One plain bearing is to serve three housings in a panel handling machine: two guide a post that slides 100 mm and turns 120 degrees, and one lets a head turn 180 degrees on an arm. All motion is slow, some of it by hand.

Each housing is an aluminium plate 31.75 mm thick with a 95 mm bore, and takes two bearings, one from each face. The steel journals are ground to 88.3 mm h9. A grease nipple opens into the bore at mid thickness. On the arm, a steel collar of 110 mm diameter stands 1.6 mm off each face of the housing and takes the end thrust, with about 0.1 mm of play wanted there.

The worst load is 950 N on one post housing, mostly on one edge. Radial play should stay around 0.2 mm. There is fibre dust. That makes thirty a year.

Slow sliding and turning on a ground steel journal, with grease and dust about, is work for phosphor bronze. Even if one bearing takes all 950 N, the pressure is 950 / (88.3 x 15) = 0.7 N/mm².

The bush is turned from cored bar, with seat and bore in one chucking so that they run true. The outside is 95.07 mm, a light press in the 95 mm housing. The bore is 88.55 mm and closes slightly when pressed in, which leaves the 0.2 mm of play.

Each bush is 15 mm long. Two of them fill 30 of the housing's 31.75 mm, and the gap of 1.75 mm between them is a ready-made grease groove under the nipple.

A flange of 105 mm diameter and 1.5 mm thickness stops the bush at the housing's face. On the arm it is also the thrust face, and leaves 0.1 mm to the collar.

The part in CadQuery (millimetres):

```python
"""Pivot bush."""

import cadquery as cq

EDGE = 0.5                                         # lead-in chamfers


def band(d, z0, z1, low=EDGE, high=EDGE):
    """A length of one diameter in a turned outline, as (radius, z); its chamfers are negative in a bore."""
    r = d / 2
    return [*([(r - low, z0)] if low else []), (r, z0 + abs(low)), (r, z1 - abs(high)), *([(r - high, z1)] if high else [])]


BUSH_SEAT, BUSH_PRESS, BUSH_BORE, BUSH_L, BUSH_FLANGE_D, BUSH_FLANGE = 95, 0.07, 88.55, 15, 105, 1.5   # 0.2 of play once pressed in
PIVOT_BUSH = ([*band(BUSH_FLANGE_D, -BUSH_FLANGE, 0, 0.3, 0), *band(BUSH_SEAT + BUSH_PRESS, 0, BUSH_L, 0)],
              band(BUSH_BORE, -BUSH_FLANGE, BUSH_L, -EDGE, -EDGE))


def turn(outside, inside):
    """Revolves a half section about z."""
    return (
        cq.Workplane("XZ")
        .polyline([*outside, *reversed(inside)])
        .close()
        .revolve(360, (0, 0, 0), (0, 1, 0))
    )


result = turn(*PIVOT_BUSH)
```
